On top of an underwater vehicle a conductivity and temperature probe lies along the hull, where lines and boat hooks can strike it. It needs a guard.

Heights count from the hull's axis; the skin is a cylinder of 450 mm radius.

1. The probe's body is up to 56 mm across, with its axis at 490 mm, and stretches from 120 mm on one side of its stem to 110 mm on the other.
2. Two 8 mm pins lie lengthwise at 478 mm near one end, 16 mm each side of the middle.
3. Water must stream past the probe as the vehicle moves.
4. Four upright M6 threads in the skin lie 95 mm fore and aft of the stem and 63 mm to each side. Button-head screws, 10.5 mm across, go in from above.
5. Sea water and sun; two a year.

Flow matters as much as protection, so the guard is a tunnel, open at both ends and 260 mm long. That covers the whole probe with 10 mm to spare at the nearer end.

At two a year a mould is out of the question. PA12 printed in powder doesn't corrode and allows a wall that changes thickness. The crown is 4 mm thick with an inside radius of 40 mm about the probe's axis. The guard stays at least 11 mm clear of the body and 23 mm clear of the pins.

The sides spread and thicken downward into feet 18 mm wide, cut to the hull's curve so that they sit without rocking. The screws stand in the middle of these feet. Their heads drop into 12 mm bores that end at 450 mm, leaving about 4 mm of nylon under each head and nothing proud to catch a line.

CAD program (CadQuery, mm):

```python
"""Hood."""

import math
import cadquery as cq

HULL_R = 450
HOOD_LENGTH = 260
HOOD_WIDTH = 144
HOOD_TOP = 534
HOOD_R = 44
HOOD_WALL = 4
HOOD_SCREWS = (95, 63)
CLEARANCE = {3: 3.4, 4: 4.5, 5: 5.5, 6: 6.6, 8: 9, 10: 11, 12: 13.5}


def profile(inset):
    foot, crown = HOOD_WIDTH / 2 - 4.5 * inset, HOOD_TOP - HOOD_R
    y = (HOOD_R - inset) * math.cos(math.radians(28))
    z = (HOOD_R - inset) * math.sin(math.radians(28))
    return (
        cq.Workplane("YZ")
        .moveTo(-y, crown + z)
        .threePointArc((0, HOOD_TOP - inset), (y, crown + z))
        .lineTo(foot, HULL_R)
        .lineTo(foot, HULL_R - 10)
        .lineTo(-foot, HULL_R - 10)
        .lineTo(-foot, HULL_R)
        .close()
    )


hood = profile(0).extrude(HOOD_LENGTH / 2, both=True)
hood = hood.cut(profile(HOOD_WALL).extrude(HOOD_LENGTH / 2, both=True))
hood = hood.cut(cq.Workplane("YZ").circle(HULL_R).extrude(HOOD_LENGTH / 2, both=True))
hood = (
    hood.copyWorkplane(cq.Workplane("XY", origin=(0, 0, HOOD_TOP)))
    .rarray(2 * HOOD_SCREWS[0], 2 * HOOD_SCREWS[1], 2, 2)
    .cboreHole(CLEARANCE[6], 12, HOOD_TOP - HULL_R)
)

result = hood
```
